Each stepper rotor has two toothed cores of eleven sheets, 5.5 mm long, and this sheet closes each core: 4,000 a year, beside 40,000 of the ordinary sheets with the same outline.

From the shaft's axis: the journal is 6 across, with a 2 mm wide key whose top is at 3.8. The stator's bore is 25 and the gap 0.06; the rotor needs 50 teeth. The sheet before it has four pegs, 1.5 across and 0.25 high, 8 from the axis and 45 degrees off the key. They must be gripped. On its other face a flat spacer, 9 across, clamps the core.

Both cores sit on one keyway. One is turned over, and its teeth must then stand half a pitch from the other's. Flux alternates as the rotor turns, up to 1,800 rpm.

Since the ordinary sheets already need a progressive die, this one comes from the same die and the same strip, 0.5 mm M400-50A with an insulating coat. Only the four peg punches are set deeper: they pierce holes of 1.48 right through, which grip the neighbour's pegs by 0.02 and leave a flat outer face for clamping.

The outside is 24.88. Fifty gaps, 0.9 wide and 0.6 deep, leave the teeth. The first gap stands a quarter of a pitch, 1.8 degrees, off the key's notch. Turned over, it lies a quarter pitch on the other side, so the two cores are half a pitch apart with one outline.

The bore is 6.02 and the notch 2.02 wide, reaching 4.01 from the axis, just over the key. Bore and outside are honed and ground in the finished pack.

The model, in build123d:

```python
"""Rotor end sheet."""

from math import cos, radians, sin
from build123d import *

SHEET_T = 0.5
CLOSE_FIT = 0.02
STATOR_BORE = 25
TOOTH_GAP = 0.9
TOOTH_DEPTH = 0.6
AIR_GAP = 0.06
ROTOR_TEETH = 50
INTERLOCK_D, INTERLOCK_H, INTERLOCK_GRIP = 1.5, 0.25, 0.02  # half-sheared pegs that lock the sheets into packs
ROTOR_LOCK_R = 8
ROTOR_LOCKS = 4
KEY_W = 2
KEY_NOTCH = 1
MOTOR_BEARING = dict(bore=6, outside=17, width=6, split=9.9)  # 706A, a pair face to face: each may take 720 N along the axis
ROTOR_D, ROTOR_BORE = STATOR_BORE - 2 * AIR_GAP, MOTOR_BEARING["bore"] + CLOSE_FIT


def polar(r, angle):
    return r * cos(radians(angle)), r * sin(radians(angle))


ROTOR_LOCK_SPOTS = [polar(ROTOR_LOCK_R, (k + 0.5) * 360 / ROTOR_LOCKS) for k in range(ROTOR_LOCKS)]


def rotor_outline(stock=0):
    """The teeth stand a quarter of a pitch off the key's notch, so a core that is turned over stands half a pitch off the other."""
    with BuildSketch(mode=Mode.PRIVATE) as outline:
        Circle(ROTOR_D / 2 + stock)
        with PolarLocations(ROTOR_D / 2, ROTOR_TEETH, 360 / ROTOR_TEETH / 4):
            Rectangle(2 * TOOTH_DEPTH, TOOTH_GAP, mode=Mode.SUBTRACT)
        Circle(ROTOR_BORE / 2 - stock, mode=Mode.SUBTRACT)
        Rectangle(ROTOR_BORE / 2 + KEY_NOTCH, KEY_W + CLOSE_FIT, align=(Align.MIN, Align.CENTER), mode=Mode.SUBTRACT)
    return outline.sketch


outline = rotor_outline()
spots = ROTOR_LOCK_SPOTS
last = True

with BuildPart() as sheet:
    extrude(outline, SHEET_T)
    with BuildSketch(), Locations(spots):
        Circle((INTERLOCK_D - INTERLOCK_GRIP) / 2)
    extrude(amount=SHEET_T if last else INTERLOCK_H, mode=Mode.SUBTRACT)
    if not last:
        with BuildSketch(Plane.XY.offset(SHEET_T)), Locations(spots):
            Circle(INTERLOCK_D / 2)
        extrude(amount=INTERLOCK_H)

result = sheet.part
```
